A vertical ball screw turns in two bearings of 52 mm outside diameter, and something must hold their outer rings down in a steel bracket. The rings stand 0.2 mm above the bracket's top. That top is 200 mm wide about the screw's axis and reaches 34 mm to one side of it, where a wall rises, and 32 mm to the other; it may be tapped 12 mm deep. A 32 mm sleeve turns inside the bearings' seals, and a 38 mm lock nut turns 19 mm above the rings. The part carries the screw's upward thrust, 2.8 kN in steady duty, and 8.3 kN if the motor drives into its upper end stop at peak torque. Twelve a year; grease and dust are present.

The part presses on the rings' outer band, between 44 and 52 mm diameter, and leaves the turning sleeve free. I laser-cut it from 10 mm S235, 96 × 60 mm with a 44 mm bore. It stays below the lock nut and within the bracket's top. Four M6 screws stand 72 × 40 mm apart.

The 0.2 mm step makes it press on the bearings before it touches the bracket. The screws therefore bend the cap: they are drawn to only about 1 kN each, with locking compound.

The weakest section lies beside the bore, 16 mm wide in all. From 2.8 kN alone the moment is 1.4 kN × 20.7 mm and the stress about 109 MPa. At 8.3 kN it would be about 320 MPa, above S235's yield. That case is missed, so the drive has to be limited to 4 kN, the screws' own total, which gives about 155 MPa.

CAD program (CadQuery, mm):

```python
"""Bearing cap."""

import cadquery as cq

BEARING_LIP = 44
BEARING_CAP, BEARING_CAP_SCREWS = (96, 60, 10), (72, 40)
CLEARANCE = {3: 3.4, 4: 4.5, 5: 5.5, 6: 6.6, 8: 9, 10: 11, 16: 17.5}

width, depth, thickness = BEARING_CAP
result = (
    cq.Workplane("XY")
    .box(width, depth, thickness, centered=(True, True, False))
    .edges("|Z")
    .fillet(8)
    .faces(">Z")
    .workplane(origin=(0, 0, thickness))
    .hole(BEARING_LIP)
    .faces(">Z")
    .workplane(origin=(0, 0, thickness))
    .rarray(*BEARING_CAP_SCREWS, 2, 2)
    .hole(CLEARANCE[6])
)
```
